This screw moves a hand-fed slide by 0.4 mm a turn, and clockwise must push the slide away from the knob. All distances are from the thrust face, where disc springs press.

Toward the knob, springs, washers, a 4.00 mm bush and a 0.4 mm circlip fill 12.5 mm. The knob has a 4 mm bore, and its M3 set screw bears at 15.2 mm. Toward the slide, a fixed plate with a 6.6 mm hole begins at 2.3 mm. The M5 drive nut, 10 mm long, has its middle between 49.0 and 74.4 mm. A second nut's near face leads that middle by 17 mm on the knob's side. The screw itself must stop the slide at both ends, at the far end with a 7 mm ring held by an M2.5 screw.

The cable pulls 15 N; fingers can apply 0.5 N m against a stop. Clean-room air; 300 a year.

Nearly everything is round and on one axis, so it is turned from bar. 303 stainless cuts cleanly in a fine thread and needs no plating.

The thread is M5 x 0.4, left-hand, which gives the asked direction. Its lead angle is about 1.5°, so the slide can't drive it back.

The stops come from the nuts. At the near end the second nut reaches 49.0 − 17 = 32.0 mm, so the 6 mm shank ends there in a shoulder. At the far end the drive nut reaches 74.4 + 5 = 79.4 mm, and the screw's tip ends there, tapped M2.5 for the ring.

A collar 7.5 mm across and 2 mm thick carries the springs and clears the plate by 0.3 mm. The journal is 3.97 mm, with a circlip groove 3.8 mm in diameter. There, 0.5 N m gives 16 × 500 / (π × 3.8³) = 46 MPa, which is modest. A flat 4.5 mm long takes the knob's set screw.

The part in CadQuery (millimetres):

```python
"""X lead screw."""

import math
import cadquery as cq

BASE_L = 117
XY_TRAVEL = 25.4
LEAD_IN = 0.3  # chamfer at the mouth of a seat and at a shaft's end
BED_PLATE_T = 0.91
LEAD_D = 5
SHANK_D, THREAD_RELIEF = 6, 1.5  # the shank's shoulder ends the travel toward the knob
JOURNAL_D, JOURNAL_PLAY, JOURNAL_FLAT, JOURNAL_FLAT_L = 4, 0.03, 0.4, 4.5
COLLAR_D, COLLAR_T, CENTRE_DEPTH = 7.5, 2, 2.6
WASHER_T = 0.5
COLLAR_SPRING_ROOM = 1.3
PTFE_T = 0.8
GROOVE_D, GROOVE_W = 3.8, 0.5  # for a DIN 471 circlip
CIRCLIP_T = 0.4
BLOCK_T = 13
BLOCK_RECESS = 5  # for the collar, its springs and two washers
BUSH_PROUD = 0.1  # of the aluminium round it, so that the thrust is taken on bronze
NUT_L = 10
BACKLASH_NUT_L = 5
NUT_SPRING = dict(wire=0.7, outer=7, active_coils=4, free_length=14, fitted_length=7)  # 17 N, more than the cable pulls
BACKLASH_REACH = NUT_SPRING["fitted_length"] + BACKLASH_NUT_L
STOP_RING_T = 1.9
STOP_SCREW_D, STOP_SCREW_L = 2.5, 6
STOP_SCREW_HOLD = STOP_SCREW_L - STOP_RING_T
BLOCK_FACE = BED_PLATE_T + BLOCK_T
RECESS_FLOOR = BED_PLATE_T + BLOCK_RECESS
BUSH_END, BUSH_FACE = RECESS_FLOOR - BUSH_PROUD, BLOCK_FACE + BUSH_PROUD
PTFE_SEATS = (BUSH_END - PTFE_T, BUSH_FACE)
WASHER_SEATS = (PTFE_SEATS[0] - WASHER_T, PTFE_SEATS[1] + PTFE_T)
THRUST_FACE = WASHER_SEATS[0] - COLLAR_SPRING_ROOM
KNOB_SEAT = WASHER_SEATS[1] + WASHER_T + CIRCLIP_T  # the groove's outer flank; the knob goes on up to the circlip
JOURNAL_END = 21.2
SCREWS = {2: (0.4, 2.4, 4.2, 3.8, 1.5), 2.5: (0.45, 2.9, 5, 4.5, 2), 3: (0.5, 3.4, 6, 5.5, 2.5), 4: (0.7, 4.5, 7.5, 7, 3)}


def about(size, middle=0):
    return middle - size / 2, middle + size / 2


def screw_ends(travel, middle):
    """The lead screw's shoulder and tip, which the nuts reach at the ends of the travel."""
    near, far = about(travel + NUT_L, middle)
    return near - BACKLASH_REACH, far


def tap_depths(d, hold):
    """Thread and core hole for a screw that enters by hold."""
    pitch = SCREWS[d][0]
    return hold + 1.5 * pitch, hold + 3.5 * pitch


def turned(points):
    return cq.Workplane("XZ").polyline(points).close().revolve(360, (0, 0), (0, 1))


def tap(z, d, hold):
    """A tapped hole's room, upward from z."""
    thread_depth, core_depth = tap_depths(d, hold)
    core_d = d - SCREWS[d][0]
    return turned([
        (0, z), (d / 2, z), (d / 2, z + thread_depth), (core_d / 2, z + thread_depth),
        (core_d / 2, z + core_depth), (0, z + core_depth + 0.3 * core_d),
    ])


shoulder, end = (-THRUST_FACE - x for x in screw_ends(XY_TRAVEL, BASE_L / 2))
r, root, journal, top = LEAD_D / 2, LEAD_D / 2 - LEAD_IN, (JOURNAL_D - JOURNAL_PLAY) / 2, JOURNAL_END - THRUST_FACE
centre_hole = [(0, end + CENTRE_DEPTH), (CENTRE_DEPTH * math.tan(math.radians(30)), end)]
relief = [(r, shoulder - THREAD_RELIEF), (root, shoulder - THREAD_RELIEF), (root, shoulder), (SHANK_D / 2, shoulder)]
collar = [(SHANK_D / 2, -COLLAR_T), (COLLAR_D / 2, -COLLAR_T), (COLLAR_D / 2, 0)]
flank = KNOB_SEAT - THRUST_FACE
groove = [(journal, flank - GROOVE_W), (GROOVE_D / 2, flank - GROOVE_W), (GROOVE_D / 2, flank), (journal, flank)]

journal_flat = (
    cq.Workplane("XY", origin=(JOURNAL_D / 2 - JOURNAL_FLAT, 0, top - JOURNAL_FLAT_L))
    .box(JOURNAL_D, JOURNAL_D, JOURNAL_FLAT_L, centered=(False, True, False))
)
screw = (
    turned([*centre_hole, (root, end), (r, end + LEAD_IN), *relief, *collar, (journal, 0), *groove, (journal, top - LEAD_IN), (journal - LEAD_IN, top), (0, top)])
    .cut(journal_flat)
    .cut(tap(end, STOP_SCREW_D, STOP_SCREW_HOLD))
)

result = screw
```
